Design the visible front of a cabinet's top drawer, in the oak decor of our desks.

Datum: the finished lower edge, at the centre. The steel rim round it has inner faces at ±197.4 mm and at 129.9 mm height, with 27.4 mm corner radii; leave about 2 mm there. The next front's edge is 2 mm below. All edges get a 2 mm band. Bumpers meet the rear face 18 mm behind the visible one.

From behind come four 3.5 × 16 mm screws at ±135 mm, heights 26.5 and 64.5 mm, which first pass 1.8 mm of washer and sheet. M4 handle screws pass right through at ±64 mm, height 60 mm. A lock sits at +165 mm, height 100.5 mm: a 19 mm barrel with upright flats 16 mm apart, 24 mm long, with a 3 mm nut behind. It must not turn with the key. 3,000 a year.

Melamine-faced MDF, 18 mm thick, brings the desks' decor with it and fills the depth up to the bumpers.

The finished front is 391 × 128 mm, which leaves 1.9 mm to the rim. The board is routed 2 mm smaller all round, to 387 × 124 mm, and the band makes up the rest. Its upper corners have a 23.5 mm radius, or 25.5 mm with the band, to follow the rim. The lower corners stay square beside the next front.

The lock hole is 19.2 mm across with flats 16.2 mm apart, so the board itself keeps the barrel from turning. The barrel leaves 6 mm behind the board for its nut.

Handle screws pass through 4.5 mm holes. The other four get 2.5 mm pilots, 14.5 mm deep: enough for the 14.2 mm of screw that enters, with 3.5 mm left before the visible face.

The part in CadQuery (millimetres):

```python
"""Top front."""

import cadquery as cq

WIDTH = 400
HEIGHT = 600
CORNER_R = 30
FRONT_T, FRONT_INSET = 18, 4.5
BAND_T = 2
FRONT_W, FRONT_R = WIDTH - 2 * FRONT_INSET, CORNER_R - FRONT_INSET
TOP_H = 128
FRONT_Z = HEIGHT - FRONT_INSET - TOP_H
HANDLE_PITCH = 128
HANDLE_UP = 60  # above the front's lower edge
HANDLE_HOLE = 4.5
SCREW_PILOT = 2.5
SCREW_PILOT_L = 14.5
FRONT_SCREW_X, FRONT_SCREW_EDGE = 135, 18
SHALLOW_BOX_H = 74
BOX_UP = 8.5  # floor above the front's lower edge
LOCK_X, LOCK_Z = 165, 568
LOCK_D = 19
LOCK_FLAT = 16
LOCK_PLAY = 0.2
SIDES = (-1, 1)


def front_screws():
    """Where the four screws pass through the inner front: x, and height above the drawer's floor."""
    return [(s * FRONT_SCREW_X, z) for s in SIDES for z in (FRONT_SCREW_EDGE, SHALLOW_BOX_H - FRONT_SCREW_EDGE)]


def lock_hole():
    """The barrel's size and flats, with play."""
    plane = cq.Workplane("XZ", origin=(LOCK_X, 0, LOCK_Z - FRONT_Z))
    flats = plane.rect(LOCK_FLAT + LOCK_PLAY, 2 * LOCK_D).extrude(-FRONT_T)
    return plane.circle((LOCK_D + LOCK_PLAY) / 2).extrude(-FRONT_T).intersect(flats)


board = (
    cq.Workplane("XZ")
    .center(0, TOP_H / 2)
    .rect(FRONT_W - 2 * BAND_T, TOP_H - 2 * BAND_T)
    .extrude(-FRONT_T)
    .edges("|Y")
    .edges(">Z")
    .fillet(FRONT_R - BAND_T)
)

handle_holes = (
    cq.Workplane("XZ")
    .pushPoints([(s * HANDLE_PITCH / 2, HANDLE_UP) for s in SIDES])
    .circle(HANDLE_HOLE / 2)
    .extrude(-FRONT_T)
)

screw_holes = (
    cq.Workplane("XZ", origin=(0, FRONT_T, BOX_UP))
    .pushPoints(front_screws())
    .circle(SCREW_PILOT / 2)
    .extrude(SCREW_PILOT_L)
)

result = board.cut(handle_holes).cut(lock_hole()).cut(screw_holes)
```
